This part holds the front bearings of a 14,000 rpm milling spindle, amid coolant and chips, and comes out forward with them while the housing stays bolted to the machine by twelve M8 bolts on a 220 mm circle, the first at 15 degrees. Measured behind the tool face, and with all angles clockwise from the top as seen from the tool, the 110 mm bearing stack fills 40 to 142 mm, a cover closes the front at 37, and the housing's 236 mm flange starts at 124, with a 132 mm centring bore 20 long that opens to 136 behind, and ducts at 90 mm radius for cooling water (36 and 216 degrees), the cover's sealing air (60) and a bearing temperature probe's leads (0). The bearings pass on 3.6 kN sideways, 3 kN rearward and, at tool release, up to 18.8 kN forward through the cover; the first 90 mm may be 180 mm wide, and 300 are needed a year.

Bearing bore and spigot must share one axis, so both are ground in one holding with their shoulders. The 42CrMo4 starts as a forging, because less than a third of a 236 mm bar would remain, and is then turned and drilled.

The body is 162 mm across. A ring channel, 18 mm deep from the front face, takes water round the foremost bearing behind 4.5 mm of steel. Straight 6.5 mm drillings feed and drain it, and plugs close the radial crossings.

The flange has 14 mm holes that clear the M8 bolt heads. These bear on the housing, which therefore stays put when the nose comes off. Twelve M6 screws hold the nose itself, and release loads each with 18.8/12 = 1.6 kN. Four M10 threads push it off its spigot.

A flat slot along the top takes the probe's leads. The probe's drilling ends about 1.8 mm short of the bore, at the middle of the stack.

The model, in build123d:

```python
"""Nose. Z runs rearward from the tool face, and X points to the top; angles turn from X toward Y."""

from math import radians, tan
from typing import NamedTuple
from build123d import *

class Holes(NamedTuple):
    """Like holes round the axis, entered from the "front", the "rear" or the "rim"."""
    way: str
    r: float
    z: float
    angles: tuple
    d: float
    depth: float
    thread: tuple = ()  # diameter, pitch, depth
    bore: tuple = ()  # counterbore or spot face: diameter, depth
    aside: float = 0
    lean: float = 0  # away from the axis


class Groove(NamedTuple):
    floor: float
    mouth: float
    z: float
    width: float


class Channel(NamedTuple):
    """A ring groove in a face, by its middle radius."""
    r: float
    width: float
    z: float
    floor: float


def spaced(count, first=0):
    return tuple(first + k * 360 / count for k in range(count))


M3 = (3, 0.5)
M6 = (6, 1)
M8 = (8, 1.25)
M10 = (10, 1.5)
SPIGOT = 0.01
RING_PLAY = 0.003  # outer rings; seats and spacers are ground to the measured set
FLANGE_R = 118
NOSE_R = 81
SEAL_RING_R = 64
NOSE_Z = 37
FLANGE_Z = 105.5
HOUSING_Z = 124
STRIP_W = 26
STRIP_FLOOR = 74
STRIP_END = 118
STRIP_CORNER = 4
PROBE_Z, PROBE_L, PROBE_SINK = 91, 12, 4  # sunk, so that its leads have room to bend
SEAL_RING_END = 24
COLLAR_Z = 142
OUTER_LAND_R = 50
CLAMP_GAP = 0.02  # the cover is ground to the measured bearing stack to leave this gap, which its screws close
REGISTER_R = 66
WATER_RING = Channel(62, 5, NOSE_Z, 55)
DUCT_R = 90
CROSS_Z = 112
CABLE_A = 0
WATER_IN_A = 36
WATER_OUT_A = 216
AIR_A = 60
WATER_A = (WATER_IN_A, WATER_OUT_A)
AIR_LEAN = 38
NOSE_DUCT_R = SEAL_RING_R + (NOSE_Z - SEAL_RING_END) * tan(radians(AIR_LEAN))
FACE_SEAL = 1.15  # room for a cord of 1.5
AIR_SEAL = (9, FACE_SEAL)
SMALL_PLUG = (*M6, 11)
LARGE_PLUG = (*M8, 10.5)
BOLT_R, BOLTS = 110, spaced(12, 15)  # 12 x M8 into the machine's head
NOSE_SCREW_R, NOSE_SCREWS = 95, (15, 50, *BOLTS[2:])
COVER_SCREW_R, COVER_SCREWS = 72, (15, 50, 100, 135, 165, 195, 225, 280, 315, 345)
JETS = (114, 184, 296)
NOSE_HOLES = {
    "bolt heads": Holes("front", BOLT_R, FLANGE_Z, BOLTS, 14, 19),
    "screws": Holes("front", NOSE_SCREW_R, FLANGE_Z, NOSE_SCREWS, 6.6, 19, bore=(11, 6.5)),
    "jacking threads": Holes("front", BOLT_R, FLANGE_Z, (30, 123, 210, 303), 8.5, 24, (*M10, 22)),
    "cover screws": Holes("front", COVER_SCREW_R, NOSE_Z, COVER_SCREWS, 5, 17, (*M6, 14)),
    "steadying eye": Holes("rim", FLANGE_R, 115, (90,), 6.8, 18, (*M8, 14)),
    # Blanked drillings for coolant jets, an option that isn't fitted
    "jet feeds": Holes("rim", FLANGE_R, 117, JETS, 6.8, 16, LARGE_PLUG),
    "jet outlets": Holes("front", 106, FLANGE_Z, JETS, 5, 13, SMALL_PLUG),
    # Blind seats for the optional sensors of vibration, growth and temperature
    "sensor, second bearing": Holes("rim", NOSE_R, 73, (15,), 5, 21, SMALL_PLUG),
    "sensor, spacer": Holes("rim", NOSE_R, 95, (16,), 5, 21, SMALL_PLUG),
    "sensor, underside": Holes("rim", NOSE_R, 86, (139,), 5, 21, SMALL_PLUG),
    "sensors, flange": Holes("rim", FLANGE_R, CROSS_Z, (23, 67.5), 5, 20, SMALL_PLUG),
    "water ring bleeds": Holes("rim", NOSE_R, 50, (75, 90), 6.8, 18, LARGE_PLUG),
    "water crossings": Holes("rim", FLANGE_R, CROSS_Z, WATER_A, 6.8, FLANGE_R - WATER_RING.r, LARGE_PLUG),
    "water": Holes("rear", DUCT_R, HOUSING_Z, WATER_A, 7, HOUSING_Z - CROSS_Z),
    "air crossing": Holes("rim", FLANGE_R, CROSS_Z, (AIR_A,), 5, 45, SMALL_PLUG),
    "air in": Holes("rear", DUCT_R, HOUSING_Z, (AIR_A,), 5, 14),
    "probe": Holes("rim", STRIP_FLOOR, PROBE_Z, (CABLE_A,), 4.1, PROBE_SINK + PROBE_L, bore=(10, PROBE_SINK + 1)),
    "probe cable": Holes("rear", DUCT_R, HOUSING_Z, (CABLE_A,), 7, 8),
    "strip, front": Holes("rim", STRIP_FLOOR, 46, (0,), 2.5, 6.5, (*M3, 5), aside=-8),
    "strip, middle": Holes("rim", STRIP_FLOOR, 77, (0,), 2.5, 6.5, (*M3, 5), aside=-8),
    "strip, upright": Holes("front", 110, STRIP_END, (0,), 2.5, 9, (*M3, 7.5), aside=-7)}
NOSE_DUCTS = {
    "air out": Holes("front", NOSE_DUCT_R, NOSE_Z, (AIR_A,), 5, CROSS_Z - NOSE_Z, bore=(AIR_SEAL[0], FACE_SEAL - CLAMP_GAP)),
    "water to the ring": Holes("front", WATER_RING.r, NOSE_Z, WATER_A, 6.5, CROSS_Z - NOSE_Z)}
NOSE = ([(NOSE_R, NOSE_Z, 0.3), (NOSE_R, FLANGE_Z, -6), (FLANGE_R, FLANGE_Z, 0.3), (FLANGE_R, HOUSING_Z, 0.3),
         (REGISTER_R - SPIGOT, HOUSING_Z), (REGISTER_R - SPIGOT, 150, 1)],
        [(55 + RING_PLAY, NOSE_Z, 0.5), (55 + RING_PLAY, COLLAR_Z), (OUTER_LAND_R, COLLAR_Z), (OUTER_LAND_R, 150, 0.5)])
NOSE_RELIEF = Groove(55.4, 55, COLLAR_Z - 3, 3)


def places(holes, sink=0):
    """Each mouth of a pattern, with Z pointing out of the metal."""
    out = {"front": Rot(180, 0, 0), "rear": Rot(0, 0, 0), "rim": Rot(0, 90, 0)}[holes.way]
    return [Rot(0, 0, a) * Pos(holes.r, holes.aside, holes.z) * Rot(0, holes.lean, 0) * out * Pos(0, 0, -sink) for a in holes.angles]


def turned(section, grooves=(), patterns=None):
    """Revolves a section with its grooves, then cuts its holes."""
    points = section[0] + section[1][::-1]
    with BuildPart() as part:
        with BuildSketch(Plane.XZ) as half:
            with BuildLine():
                Polyline([p[:2] for p in points], close=True)
            make_face()
            for r, z, size in (p for p in points if len(p) == 3):
                corner = half.vertices().sort_by_distance((r, z))[0]
                chamfer(corner, size) if size > 0 else fillet(corner, -size)
            for g in grooves:
                over = 0.1 if g.mouth > g.floor else -0.1
                with Locations(((g.floor + g.mouth + over) / 2, g.z + g.width / 2)):
                    Rectangle(abs(g.mouth + over - g.floor), g.width, mode=Mode.SUBTRACT)
        revolve(axis=Axis.Z)
        drill(patterns or {})
    return part.part


def drill(patterns):
    """Cuts hole patterns in the part that is being built; blind holes end in the drill's point."""
    down = (Align.CENTER, Align.CENTER, Align.MAX)
    for holes in patterns.values():
        with BuildPart(mode=Mode.PRIVATE) as tool:
            Cylinder(holes.d / 2, holes.depth, align=down)
            with Locations((0, 0, -holes.depth)):
                Cone(0, holes.d / 2, holes.d / 2 * tan(radians(31)), align=down)
            for step in filter(None, (holes.thread, holes.bore)):
                Cylinder(step[0] / 2, step[-1], align=down)
        with Locations(*places(holes)):
            add(tool.part, mode=Mode.SUBTRACT)


def sink(channel):
    """Cuts a ring groove in a face of the part that is being built."""
    with BuildPart(mode=Mode.PRIVATE) as ring:
        with BuildSketch(Plane.XY.offset(channel.z)):
            Circle(channel.r + channel.width / 2)
            Circle(channel.r - channel.width / 2, mode=Mode.SUBTRACT)
        extrude(amount=channel.floor - channel.z)
    add(ring.part, mode=Mode.SUBTRACT)


with BuildPart() as part:
    add(turned(NOSE, [NOSE_RELIEF]))
    with BuildSketch(Plane.YZ.offset(STRIP_FLOOR)):
        with Locations((0, STRIP_END / 2)):
            RectangleRounded(STRIP_W, STRIP_END, STRIP_CORNER)
    extrude(amount=FLANGE_R, mode=Mode.SUBTRACT)
    sink(WATER_RING)
    drill(NOSE_HOLES | NOSE_DUCTS)

result = part.part
```
